Rear half of an LC fibre plug: it backs the ferrule spring and ties the cable's yarn to the housing. Distances run back from the front face of the plug's housing; the ferrule's tip stands 1.8 mm ahead of it.

- Housing: square pocket, 3.0 mm wide at 10.8 and 3.17 mm at its end at 19. It is closed all round to 13.7; behind that only the two side walls go on. Each has a window 2.5 mm high, from 15.9 to 17.5.
- Spring: 2.75 mm outside, seated at 10.8.
- A 0.89 mm tube on the axis reaches 13 and moves back 1 mm; a 0.25 mm fibre continues.
- A clip joining two plugs at 6.25 mm pitch ends at 19 and pulls on this part. Its opening is 4.6 mm wide.
- Yarn is crimped under a sleeve of 3 mm bore, from 22.5 to 27.
- A soft boot, 4.1 mm bore, starts at 20.8.
- Cable pull 50 N, plus 5.5 N of spring.
- 240,000 a year.

At 240,000 a year this is a moulding. Glass-filled PBT keeps the post firm under the crimp and the spring's seat in place.

The front is a 2.95 mm square plug, guided by the housing's closed tube, which takes side pull. Behind 13.9 mm its height grows to 4.47 mm and fills the open top and bottom between the side walls. Two barbs, 2.4 mm high, snap into the windows. They overlap the walls by 0.43 mm, so 55.5 N / (2 x 0.43 x 2.4 mm) = 27 MPa.

A 5.4 mm square flange from 19.2 to 20.8 mm gives the clip a face to pull on and leaves 0.85 mm to the next plug. Behind it come a 4.4 mm boot seat with a barb, and a 2.8 mm post with three yarn grooves.

Two core pins meet behind the flange. The bore is 1.2 mm there and widens both ways, so the sliding tube runs free.

The model, in FreeCAD:

```python
"""LC rear body."""

from math import radians, tan
import FreeCAD as App
import Part
from FreeCAD import Vector

DRAFT = 0.5
SLOPE = tan(radians(DRAFT))
BOOT_BARB = 0.25
OVERTRAVEL = 0.2
EASE = 0.1
LC_FRAME = 4.47
LC_LENGTH = 19
LC_LEAD = 0.25
LC_TUBE_END = 13.7
LC_SPRING_SEAT = 10.8
LC_SNAP, LC_BARB, LC_BARB_H, LC_BARB_L = 17.5, 2, 2.4, 1.4
REAR_FLANGE, REAR_CORNER = 5.4, 1
REAR_PLUG, REAR_BORE, BOOT_SEAT_D, POST_Y, POST_END, POST_D, YARN_GROOVE, YARN_DEPTH = 2.95, 1.2, 4.4, 22.5, 27, 2.8, 0.5, 0.1
LC_BOOT_Y = 20.8


def block(width, height, start, end):
    """A box centred on the axis, width in x and height in z, from y = start to y = end."""
    return Part.makeBox(width, end - start, height, Vector(-width / 2, start, -height / 2))


def outline(points):
    """A flat face in the XY plane, bounded by the points."""
    corners = [Vector(x, y, 0) for x, y in points]
    return Part.Face(Part.makePolygon(corners + corners[:1]))


def turned(*profile):
    """Revolves an outline of (radius, y) about the axis."""
    return outline(profile).revolve(Vector(0, 0, 0), Vector(0, 1, 0), 360)


def crimp_post(d, start, end):
    """Outline of a post with three grooves that bite the yarn."""
    step = (end - start) / 4
    grooves = [(d / 2 - deep, start + k * step + side * YARN_GROOVE / 2) for k in (1, 2, 3) for deep, side in ((0, -1), (YARN_DEPTH, -1), (YARN_DEPTH, 1), (0, 1))]
    return [(d / 2, start), *grooves, (d / 2, end - 4 * EASE), (d / 2 - EASE, end), (0, end)]


def barbed(d, start, end):
    """Outline of a boot's round seat with its barb."""
    middle = (start + end) / 2
    return [(d / 2, start), (d / 2, middle), (d / 2 + BOOT_BARB, middle), (d / 2, end)]


def taper_bore(d, narrow, mouth):
    """A core pin's hole, d across at y = narrow and wider toward y = mouth."""
    length = abs(mouth - narrow)
    return Part.makeCone(d / 2, d / 2 + SLOPE * length, length, Vector(0, narrow, 0), Vector(0, mouth - narrow, 0))


# its plug takes side pull inside the housing's closed tube
plug = block(REAR_PLUG, REAR_PLUG, LC_SPRING_SEAT, LC_BOOT_Y)
plug = plug.makeChamfer(EASE, [e for e in plug.Edges if e.BoundBox.YMax < LC_SPRING_SEAT + EASE])
frame_start = LC_TUBE_END + OVERTRAVEL
frame = block(REAR_PLUG, LC_FRAME, frame_start, LC_BOOT_Y)

snap = outline([
    (-REAR_PLUG / 2, LC_SNAP - LC_BARB_L),
    (REAR_PLUG / 2, LC_SNAP - LC_BARB_L),
    (LC_BARB, LC_SNAP - LC_LEAD),
    (LC_BARB, LC_SNAP),
    (-LC_BARB, LC_SNAP),
    (-LC_BARB, LC_SNAP - LC_LEAD),
])
snap.translate(Vector(0, 0, -LC_BARB_H / 2))
snap = snap.extrude(Vector(0, 0, LC_BARB_H))

flange_start = LC_LENGTH + OVERTRAVEL
flange = block(REAR_FLANGE, REAR_FLANGE, flange_start, LC_BOOT_Y)
flange = flange.makeFillet(REAR_CORNER, [e for e in flange.Edges if e.BoundBox.YLength > EASE])

post = turned((0, LC_BOOT_Y), *barbed(BOOT_SEAT_D, LC_BOOT_Y, POST_Y), *crimp_post(POST_D, POST_Y, POST_END))

body = plug.multiFuse([frame, snap, flange, post]).removeSplitter()
for y in (LC_SPRING_SEAT, POST_END):
    body = body.cut(taper_bore(REAR_BORE, LC_BOOT_Y, y))

result = body.removeSplitter()
Part.show(result)
```
